Design a cap for the filter in a robot vacuum's bin. The filter is a felt sleeve standing on the bin's floor, 53.8 mm outside, 49.8 mm inside and 23.2 mm high. Twelve bars of a cage support it from within and end at the same height. Dirty air is outside the sleeve and clean air inside, so its open top must be shut.

The bin's flat cover lies 24.3 mm above the same floor. Suction of up to 200 Pa draws this cover down with about 2.5 N; your part should prop it in the middle.

Users pull the cap off to clean the felt and push it back on, often with wet hands. No fastener, please. Number a year: 200,000.

The cap has to seal on felt, which is never quite round, and come off by hand. A soft TPE moulding does both with its own stretch.

Its skirt is 53.2 mm inside, 0.6 mm less than the felt, and 3 mm deep. It squeezes the sleeve all round, which shuts the gap that dust would take. The skirt's lower edge flares by 0.5 mm a side, so that it starts over the felt without folding it. A wall of 1.2 mm stretches easily.

The top is a closed disc, 1 mm thick, lying on the felt and the cage's bars. The bin's cover is 1.1 mm above them. This leaves 0.1 mm, so the cap doesn't keep the cover from closing, yet the cover soon rests on it when the suction draws it down. The bars then carry the load, not the felt.

There are no undercuts, and a two-plate mould will do.

CAD program (build123d, mm):

```python
"""Filter frame. A soft cap that grips the top of the felt and closes it. It lies on the cage, and props the bin's cover against the suction.

z = 0 is the top of the felt and of the cage's bars, 23.2 mm above the bin's floor.
"""

from build123d import *

THIN = 1.2
BIN_WALL = 1.0
CAGE_D = 50
FILTER_T = 2
FRAME_H = 3


def outline(corners):
    """A polygon; a third number rounds its corner."""
    turn = sum(a[0] * b[1] - a[1] * b[0] for a, b in zip(corners, [*corners[1:], corners[0]]))
    with BuildSketch() as sketch:
        Polygon(*[c[:2] for c in (corners if turn > 0 else corners[::-1])], align=None)
        for corner in corners:
            if len(corner) > 2:
                fillet(sketch.vertices().sort_by_distance((*corner[:2], 0))[0], corner[2])
    return sketch.sketch


def turned(corners, at=(0, 0), mode=Mode.ADD):
    """Revolves a profile of (radius, height) about an upright axis."""
    at = (*tuple(at)[:2], 0)
    return revolve(Pos(at) * (Plane.XZ * outline(corners)), Axis(at, (0, 0, 1)), mode=mode)


r = CAGE_D / 2 + FILTER_T - 0.4
with BuildPart() as part:
    turned([(0, 0), (r, 0), (r, 0.6 - FRAME_H), (r + 0.5, -FRAME_H), (r + THIN, -FRAME_H), (r + THIN, BIN_WALL), (0, BIN_WALL)])

result = part.part
```
